This part holds one inline electric screwdriver upright in a multi-spindle head. The driver is lowered in from above and must lift out for repair.

- Datum: driver axis, at the underside of its 32 mm flange.
- Driver's nose: 26 mm diameter for 12 mm below the datum. A torque nut, 24 mm across, starts 12.5 mm below it and must stay free to turn.
- Support: two 10 mm posts at y = ±24, with M4 threads in their tops, 12 mm below the datum.
- The next driver stands 42 mm away in x.
- Loads: 2 N m about the axis and, in a jam, 140 N upward.
- 800 a year.

The upward jam load would pull the driver straight out, so the ring has to grip as well as support. It is a split clamp in 6061-T6, bored 26 and closed by one M3 screw across a 1.6 slit. At 1 kN in the screw and friction of 0.15, it holds 2 × 150 = 300 N. Torque and thrust together ask for √((2,000/13)² + 140²) = 208 N.

The ring fills the 12 mm nose and stops 0.5 short of the torque nut. At 40 outside it leaves 2 mm to the next ring. The screw lies 16.3 from the axis. At the slit its hole leaves 1.6 mm of metal towards the bore and 2 mm outside; the recess for its head leaves 1.4 mm towards the bore and breaks out through the ring's side.

Two 13 mm wide ears reach the posts, their M4 heads sunk and their roots rounded to 4 mm. It is milled from flat bar; the slit comes last, so the bore is cut round.

The part in CadQuery (millimetres):

```python
"""Clamp ring. Its underside, on the posts, is at z = 0; the brief's datum is its top face, at z = 12."""

from math import hypot
import cadquery as cq

LEAD_IN = 0.5
CLEARANCE = {3: 3.4, 4: 4.5, 5: 5.5, 6: 6.6, 8: 9.0}
COUNTERBORE = {3: (6.0, 3.5), 4: (8.0, 4.5), 5: (9.5, 5.5), 6: (11.0, 6.5)}  # diameter, depth
HOLE_PITCH = 12
POST_Y = 2 * HOLE_PITCH
RING_D, RING_T, RING_EAR_W, RING_FILLET, RING_SLIT, RING_SCREW_X, RING_SEAT_Y, RING_THREAD_Y = 40, 12, 13, 4, 1.6, -16.3, -5.5, 2
NOSE_D = 26


def is_ear_corner(edge):
    """An upright edge where an ear meets the ring."""
    c = edge.Center()
    return abs(hypot(c.x, c.y) - RING_D / 2) < 0.01 and abs(c.y) > 1


def is_bore_rim(edge):
    return edge.geomType() == "CIRCLE" and abs(edge.radius() - NOSE_D / 2) < 0.01


ears = cq.Workplane("XY").slot2D(2 * POST_Y + RING_EAR_W, RING_EAR_W, 90).extrude(RING_T)

clamp = (
    cq.Workplane("XY")
    .circle(RING_D / 2)
    .extrude(RING_T)
    .union(ears)
    .edges("|Z")
    .filter(is_ear_corner)
    .fillet(RING_FILLET)
)

# A bored seat with a lead-in at both ends.
clamp = (
    clamp.faces(">Z")
    .workplane(origin=(0, 0, RING_T))
    .hole(NOSE_D)
    .edges()
    .filter(is_bore_rim)
    .chamfer(LEAD_IN)
)

clamp = (
    clamp.faces(">Z")
    .workplane(origin=(0, 0, RING_T))
    .pushPoints([(0, -POST_Y), (0, POST_Y)])
    .cboreHole(CLEARANCE[4], *COUNTERBORE[4])
)

screw = cq.Workplane("XZ", origin=(RING_SCREW_X, RING_SEAT_Y, RING_T / 2))
clamp = (
    clamp.cut(screw.circle(COUNTERBORE[3][0] / 2).extrude(RING_D))
    .cut(screw.circle(CLEARANCE[3] / 2).extrude(-(RING_THREAD_Y - RING_SEAT_Y)))
    .cut(screw.circle(3 / 2).extrude(-RING_D))
)

slit = (
    cq.Workplane("XY")
    .box(RING_D, RING_SLIT, RING_T, centered=(False, True, False))
    .translate((-RING_D, 0, 0))
)

result = clamp.cut(slit)
```
